When a robot brakes its joints, the energy goes into a resistor on its back: up to 2 kW for one second, now and then. The resistor needs a housing that soaks up and sheds this heat outside the torso. One per robot, 30 a year.

Datum: the outer face of the back panel, 1.2 mm sheet, and the centre of its 116 x 88 mm opening (width by height). M4 screws come out through the panel from inside, at ±68 mm across and ±54 mm up and down.

The resistor is 88 mm wide, 46 high and 24 deep, with two M4 screws at ±50 mm across on its centre line. It must lie flat on metal, away from the panel, with its leads toward the opening. Do not stand out more than 50 mm. Site dust, knocks, and people who may touch it.

A short pulse is met with mass, not with fins alone. I mill the box from solid 6061: about 0.3 kg, or 270 J/K, so a 2 kJ pulse warms it by some 7 K once the heat has spread. Sheet metal would be lighter and hotter.

The box is 150 x 122 mm and 41 deep, open toward the panel. Its back is 5 mm thick, and the resistor is screwed flat against the inside. Eight grooves, 3 mm deep, add surface outside. In the middle an 11 mm wide land is left ungrooved, so both resistor screws have the full 5 mm of thread.

The side walls are 2 mm, since they carry little. In each corner a boss takes an M4 screw from inside, which leaves the outside free of heads. This suits pulses; a steady 100 W would make the box far too hot to touch.

The part in build123d (millimetres):

```python
"""Rear box. Heat sink of the brake resistor.

x points out of the robot's back, y across and z up. The back panel's outer face is x = 240.2, and the centre of its opening y = 0, z = 138.
"""

import math
from typing import NamedTuple
from build123d import *

ADD = Mode.ADD
CUT = Mode.SUBTRACT
X, Y, Z = Vector(1, 0, 0), Vector(0, 1, 0), Vector(0, 0, 1)
WAYS = {"x": X, "y": Y, "z": Z}
VIEWS = {"x": Plane.YZ, "y": Plane.XZ, "z": Plane.XY}  # sketches across x are (y, z), across y (x, z), across z (x, y)
CAP = "ISO4762"
TAPPING = "TAPPING"
PITCH = {2.5: 0.45, 3: 0.5, 4: 0.7, 5: 0.8, 6: 1, 8: 1.25, 10: 1.5}


class Bolts(NamedTuple):
    """Screws of one size: what they pass through is `grip` thick, and their heads look toward `out`."""
    kind: str
    m: float
    length: float
    grip: float
    out: Vector
    seats: list


def bolts(kind, m, length, grip, way, level, spots):
    axis = way[1]
    seats = [VIEWS[axis].from_local_coords(spot) + WAYS[axis] * level for spot in spots]
    return Bolts(kind, m, length, grip, WAYS[axis] * (1 if way[0] == "+" else -1), seats)


def corners(u, v, centre=(0, 0)):
    return [(centre[0] + a * u, centre[1] + b * v) for a, b in ((1, 1), (-1, 1), (-1, -1), (1, -1))]


def facing(origin, z_dir, x_dir):
    return Plane(origin, x_dir=x_dir, z_dir=z_dir)


BOX_X = (-53, 239)
BOX_Z = (43, 215)
PLATE = 6
PANEL = 1.2
FLOOR_TOP = BOX_Z[0] + PLATE
BEAM_Z = (342, 342 + PLATE)
REAR_BOX, REAR_BOX_Z = (41, 150, 122), 138
REAR_BOX_BOLTS = bolts(CAP, 4, 10, PANEL, "-x", BOX_X[1], corners(68, 54, (0, REAR_BOX_Z)))
BATTERY, BATTERY_AT = (132, 320, 104), (BOX_X[0] + 66.2, 0, FLOOR_TOP)
UNITS = {"Computer": ((110, 110, 62), (60, 0, BOX_Z[1])), "Converter": ((58, 62, 16), (190, -110, BOX_Z[1])),
         "Contactor": ((40, 44, 50), (205, 135, FLOOR_TOP)), "Main fuse": ((22, 44, 24), (127, -135, FLOOR_TOP)),
         "Stop receiver": ((46, 60, 18), (172, 0, BEAM_Z[1])), "Battery socket": ((16, 52, 30), (BATTERY_AT[0] + BATTERY[0] / 2 + 8.2, 0, FLOOR_TOP)),
         "Brake resistor": ((46, 88, 24), (0, 0, 0))}


def disc(d, centre=(0, 0)):
    return Face(Wire.make_circle(d / 2, Plane((*centre, 0))))


def chain(arcs):
    """A face bounded by (start, middle, end) arcs or single points, joined by straight lines."""
    edges = []
    for this, after in zip(arcs, arcs[1:] + arcs[:1]):
        if len(this) == 3:
            edges.append(Edge.make_three_point_arc(*this))
        if (after[0] - this[-1]).length > 1e-6:
            edges.append(Edge.make_line(this[-1], after[0]))
    face = Face(Wire(edges))
    return face if face.normal_at().Z > 0 else -face


def outline(points):
    """A polygon through (u, v), or (u, v, r) where the corner is rounded."""
    arcs = []
    for before, point, after in zip(points[-1:] + points[:-1], points, points[1:] + points[:1]):
        p = Vector(point[:2])
        if len(point) == 2:
            arcs.append([p])
            continue
        a, b, r = (Vector(before[:2]) - p).normalized(), (Vector(after[:2]) - p).normalized(), point[2]
        half = math.acos(a.dot(b)) / 2
        arcs.append([p + a * r / math.tan(half), p + (a + b).normalized() * (r / math.sin(half) - r), p + b * r / math.tan(half)])
    return chain(arcs)


def window(u0, u1, v0, v1, r=None):
    return outline([(u, v, r) if r else (u, v) for u, v in ((u0, v0), (u1, v0), (u1, v1), (u0, v1))])


def pad(width, height, r=None, centre=(0, 0)):
    return window(centre[0] - width / 2, centre[0] + width / 2, centre[1] - height / 2, centre[1] + height / 2, r)


def eased(sketch, r):
    """A pocket's outline with the cutter's radius in each sharp corner."""
    faces = []
    for face in sketch.faces():
        sharp = []
        for vertex in face.vertices():
            p = Vector(vertex)
            ways = [e.tangent_at(t) for e in face.edges() for t in (0, 1) if (e.position_at(t) - p).length < 1e-4]
            if len(ways) == 2 and abs(ways[0].dot(ways[1])) < 0.999:
                sharp.append(vertex)
        faces.append(face.fillet_2d(r, sharp) if sharp else face)
    return faces


def around(sketch, spots, d, r):
    """A pocket that leaves a boss at each spot."""
    return eased(sketch - [disc(d, spot) for spot in spots], r)


def laid(axis, face, level):
    return Pos(WAYS[axis] * level) * (VIEWS[axis] * face)


def slab(axis, sketch, start, end, mode=ADD):
    """Extrudes a sketch, or several, along an axis."""
    faces = [face for item in (sketch if isinstance(sketch, list) else [sketch]) for face in item.faces()]
    extrude([laid(axis, face, min(start, end)) for face in faces], abs(end - start), dir=WAYS[axis], mode=mode)


def pegs(seats, out, d, start, end, mode=CUT):
    """Round holes or bosses at the seats, from start to end along out."""
    add([Solid.make_cylinder(d / 2, end - start, Plane(seat + out * start, z_dir=out)) for seat in seats], mode=mode)


def moved(screws, plane):
    out = plane.from_local_coords(screws.out) - plane.origin
    return screws._replace(out=out, seats=[plane.from_local_coords(seat) for seat in screws.seats])


def tapped(screws, through=0):
    """Threads for the screws: blind, or through a wall that thick."""
    if screws.kind == TAPPING:
        pegs(screws.seats, screws.out, 2.3, -screws.length - 2, -screws.grip)
    elif through:
        pegs(screws.seats, screws.out, screws.m, -screws.grip - through, -screws.grip)
    else:
        pitch = PITCH[screws.m]
        pegs(screws.seats, screws.out, screws.m, -screws.length - 2 * pitch, -screws.grip)
        pegs(screws.seats, screws.out, screws.m - pitch, -screws.length - 4 * pitch, -screws.grip)


def unit_bolts(name, length=8):
    """The two screws through the feet of a bought electric unit."""
    (_, width, _), (x, y, z) = UNITS[name]
    return bolts(CAP, 4, length, 3, "+z", z + 3, [(x, y + s * (width / 2 + 6)) for s in (-1, 1)])


RESISTOR_SEAT = facing((BOX_X[1] + PANEL + REAR_BOX[0] - 5, 0, REAR_BOX_Z), -X, Z)

front, centre = BOX_X[1] + PANEL, (0, REAR_BOX_Z)
back = front + REAR_BOX[0]
with BuildPart() as part:
    slab("x", pad(*REAR_BOX[1:], 4, centre), front, back)
    slab("x", around(pad(REAR_BOX[1] - 4, REAR_BOX[2] - 4, None, centre), corners(70, 56, centre), 18, 6.5), front, RESISTOR_SEAT.origin.X, CUT)
    slab("x", [pad(REAR_BOX[1] - 8, 11, 5.2, (0, REAR_BOX_Z + s * z)) for z in (11, 25, 39, 53) for s in (-1, 1)], back - 3, back, CUT)
    tapped(REAR_BOX_BOLTS)
    tapped(moved(unit_bolts("Brake resistor"), RESISTOR_SEAT), through=5)

result = part.part
```
